Chips and iron dust must be wiped off the knee's ways of a dry-cutting milling machine before the saddle runs over them, at both ends of the saddle, so 5,000 wipers a year are needed. Taking the middle of the dovetail's top as zero, the dovetail's flanks stand 197 mm apart 2 mm down and 158 mm apart at the root 30 mm down, where flat ways extend to both sides; the saddle's end face offers room 149 mm to each side and 25 mm upward, with four M5 holes 9 mm up at 45 and 120 mm to each side. A steel cover plate presses the wiper on that face, and the saddle travels 305 mm at up to 42.5 mm/s on oiled iron.

Dust has to be stopped without scratching the ways, so the wiper is felt: it gives, it follows the iron, and it holds some of the way oil. It is 4 mm thick and cut in one stroke on a steel-rule die, which suits 5,000 a year of a flat outline.

The lower edge lies along the dovetail's flanks with no gap, from 158 mm wide at the root to 200 mm at the top, with both feet resting on the flat ways. Any clearance there would let dust through; only the relief grooves at the dovetail's root and its blunted top edges leave small gaps. The cover plate gives the stiffness that felt lacks.

The outline reaches 134 mm to each side and 17 mm above the dovetail, within the saddle's face. At the 5.5 mm screw holes this leaves more than 5 mm of felt above and 6 mm below. Left and right are alike, so the same piece fits both ends of the saddle.

CAD program (OpenSCAD, mm):

```openscad
// Saddle felt.

$fn = 96;

CLEAR_5 = 5.5;  // clearance hole for an M5 screw
WAY_H = 30;
WAY_ANGLE = 55;
WAY_SLOPE = 1 / tan(WAY_ANGLE);
KNEE_WAY = 79;
SADDLE_WIPER_SCREWS = [for (x = [-120, -45, 45, 120]) [x, 9]];
FELT_T = 4;

half_width = 134;
top = 17;
corner_r = 5;
eps = 0.01;

function way_half(root, height) = root + height * WAY_SLOPE;

// Plate with its two upper corners rounded
module blank() {
    hull() {
        translate([-half_width, -WAY_H])
            square([2 * half_width, WAY_H]);
        for (side = [-1, 1])
            translate([side * (half_width - corner_r), top - corner_r])
                circle(r = corner_r);
    }
}

// Dovetail way, open at the bottom
module way() {
    wide = way_half(KNEE_WAY, WAY_H);
    polygon([
        [wide, 0],
        [-wide, 0],
        [-KNEE_WAY, -WAY_H],
        [-KNEE_WAY, -WAY_H - eps],
        [KNEE_WAY, -WAY_H - eps],
        [KNEE_WAY, -WAY_H]
    ]);
}

module saddle_wiper_outline() {
    difference() {
        blank();
        way();
    }
}

// Clearance holes
module screw_holes(places, d, depth) {
    for (p = places)
        translate([p[0], p[1], -eps])
            cylinder(d = d, h = depth + 2 * eps);
}

difference() {
    linear_extrude(height = FELT_T)
        saddle_wiper_outline();
    screw_holes(SADDLE_WIPER_SCREWS, CLEAR_5, FELT_T);
}
```
